This pulley sits on the motor of a benchtop wire stripper and drives two brush-wheel spindles through one flat belt.

- Motor: 180 W at 1,400 rpm, 1.23 N m, with peaks of 2.2 times that torque.
- Shaft: 14 mm across and 30 long from its shoulder, which is the datum. The key is 5 x 5 x 20 with round ends, sunk 3 into the shaft, its middle 11 from the shoulder.
- Belt: 20 wide, 1.2 thick, its middle 24 from the shoulder. Each strand pulls with about 60 N. The belt must track without side flanges.
- Driven side: pulleys 22 across, on spindles with wheels 32 across. The wheels' surface must run at 5 to 10 m/s, preferably near the middle.
- Room: 45 round the axis and 60 outward from the shoulder. A belt guard covers it from 12 outward; the guard is open toward the motor, where a finger can reach the belt.
- Dry workshop, 10 to 35 °C, copper dust.
- 500 pulleys a year.

Wheel speed sets the diameter. At 74 mm, measured at mid-belt, the ratio is 75.2 / 23.2 = 3.24. The spindles then turn at about 4,540 rpm and the wheels run at 7.6 m/s.

The rim is crowned by 0.2 on the radius, with its high band under the belt's middle, to keep the belt on track. It is 30 wide: 2 outside the belt and 8 on the motor's side. There the set screw's hole comes out, clear of the belt, and leads through the web to the key's middle. The last 6 mm of the rim on that side turn outside the belt guard, within a finger's reach, as is the belt: the guard must be closed toward the motor before the machine is used.

The hub, 28 across, runs 6 past the rim to the shaft's shoulder, which fixes the belt's line. At peak torque the key presses with 2,700 / 7 = 390 N on about 2 x 15 mm, or 13 MPa, which aluminium bears easily.

A dish 20 deep leaves a 5 mm rim and a 10 mm web, and takes about 140 g off the motor shaft. The pulley is turned from 6061-T6, with crown and bore in one chucking so that they run true; the keyway is broached.

CAD program (FreeCAD, mm):

```python
"""Motor pulley. Keyed hub 14.

z runs along the shaft toward the motor, from the pulley's outer face at z = 0 to the shaft's shoulder at z = 36.
The key lies toward +x. PULLEY_X, BELT_X and MOTOR_X are places along the machine; only their differences count here.
"""

import FreeCAD as App
import Part
from FreeCAD import Vector

RIGHT = Vector(1, 0, 0)
CLEAR = {3: 3.4, 4: 4.5, 5: 5.5, 6: 6.6}            # clearance holes
PULLEY_W = 30
PULLEY_X = 26
CROWN = 0.2
BELT_X = 28
BELT_W = 20
DRIVE_D, DRIVE_HUB_D = 74, 28
DRIVE_RIM, DRIVE_WEB, DISH_R = 5, 10, 2
DRIVE_SCREW, DRIVE_SCREW_SUNK = 25, 17              # the set screw: from the outer face, and how deep under the rim's surface its thread begins
MOTOR_X = 62
SHAFT_D = 14
KEY_W = 5
KEY_IN_HUB = 2.3


def drill(place, way, diameter, depth):
    """A flat-bottomed hole that goes in against the given way."""
    return Part.makeCylinder(diameter / 2, depth, place, -way)


def pulley_blank(diameter, crown):
    """The rim is crowned under the belt to keep it on its track."""
    r, middle = diameter / 2, BELT_X + BELT_W / 2 - PULLEY_X
    points = [(0, 0), (r - crown - 0.6, 0), (r - crown, 0.6), (r, middle - 4), (r, middle + 4),
              (r - crown, PULLEY_W - 1), (r - crown - 1, PULLEY_W), (0, PULLEY_W), (0, 0)]
    profile = Part.Face(Part.makePolygon([Vector(x, 0, z) for x, z in points]))
    return profile.revolve(Vector(0, 0, 0), Vector(0, 0, 1), 360)


def motor_pulley_blank():
    """The hub runs on to the shaft's shoulder."""
    length = MOTOR_X - PULLEY_X
    blank = pulley_blank(DRIVE_D, CROWN).fuse(Part.makeCylinder(DRIVE_HUB_D / 2, length))
    return blank.removeSplitter().cut(Part.makeCylinder(SHAFT_D / 2, length + 2, Vector(0, 0, -1)))


dish_depth = PULLEY_W - DRIVE_WEB
dish = Part.makeCylinder(DRIVE_D / 2 - DRIVE_RIM, dish_depth).cut(Part.makeCylinder(DRIVE_HUB_D / 2, dish_depth))
dish = dish.makeFillet(DISH_R, [e for e in dish.Edges if e.BoundBox.ZMin > dish_depth - 1])

keyway = Part.makeBox(SHAFT_D / 2 + KEY_IN_HUB, KEY_W, MOTOR_X - PULLEY_X, Vector(0, -KEY_W / 2, 0))

over_key = Vector(DRIVE_D / 2, 0, DRIVE_SCREW)                                  # M4 through the web
screw = drill(over_key, RIGHT, 4, DRIVE_D / 2).fuse(drill(over_key, RIGHT, CLEAR[5], DRIVE_SCREW_SUNK))

pulley = motor_pulley_blank().cut(dish).cut(keyway).cut(screw)

result = pulley.removeSplitter()
Part.show(result)
```
